- Fixed guard over a tractor's rear power take-off, so that nobody touches the turning shaft from above or from the sides.
- Datum: the shaft's axis at its rear end. The shaft is 35 mm across and turns at 540 rpm.
- Two upright frame plates stand beside it, inner faces 300 mm apart. Each has two M8 threads, 110 mm above the axis, one 40 mm ahead of the datum and one 30 mm behind it.
- Gearbox bolt heads end 78 mm ahead of the datum.
- A joint with a guard bell 156 mm across couples on, and swings up and down with the implement. The shield must overlap it, with its centre 52 mm behind the datum.
- Someone may lean on the top with 500 N, spread along it.
- Outdoors, with mud and stones. 10 a year.

The frame plates already stand on both sides, so the guard can be a simple inverted U between them: 3 mm S235, laser-cut and bent twice. It is 300 mm wide outside and lies against both plates.

It starts 72 mm ahead of the shaft's end, 6 mm clear of the bolt heads, and reaches 115 mm behind it. That covers the joint's centre by 63 mm. The top lies 150 mm above the axis, which leaves the 78 mm radius of the bell about 69 mm to swing up. The sides hang to 40 mm below the axis. Their rear lower corners are rounded by 60 mm, where the joint swings down and hands reach in to couple it.

Taken as a plain beam between the sides, the top sees 500 × 300 / 4 = 37,500 Nmm on 280 mm³, or 134 MPa. Four 9 mm holes take the M8 bolts, so it comes off for work on the shaft.

The model, in CadQuery:

```python
"""PTO shield. The master shield of ISO 500. x runs to the rear and z up; the shaft's axis ends at (440, 0, 680)."""

import cadquery as cq

CLEAR = {3: 3.4, 4: 4.5, 6: 6.6, 8: 9, 10: 11, 12: 13.5, 16: 17.5, 20: 22}

CASE_Y = 148
SHIM_T = 2  # the frame plates' inner faces stand CASE_Y + SHIM_T from the middle
PLATE_IN = CASE_Y + SHIM_T
SHIELD_X, SHIELD_Z, SHIELD_T, SHIELD_BOLTS = (368, 555), (640, 830), 3, [(400, 790), (470, 790)]

(x0, x1), (z0, z1) = SHIELD_X, SHIELD_Z

inside = (
    cq.Workplane("XY", origin=(x0, 0, z0))
    .box(x1 - x0, 2 * (PLATE_IN - SHIELD_T), z1 - z0 - SHIELD_T, centered=(False, True, False))
    .edges("|X and >Z")
    .fillet(SHIELD_T)
)

shield = (
    cq.Workplane("XY", origin=(x0, 0, z0))
    .box(x1 - x0, 2 * PLATE_IN, z1 - z0, centered=(False, True, False))
    .edges("|X and >Z")
    .fillet(2 * SHIELD_T)
    .edges("|Y and <Z and <X")
    .fillet(10)
    .edges("|Y and <Z and >X")
    .fillet(60)
    .cut(inside)
    .copyWorkplane(cq.Workplane("XZ", origin=(0, -PLATE_IN, 0)))
    .pushPoints(SHIELD_BOLTS)
    .hole(CLEAR[8])
)

result = shield
```
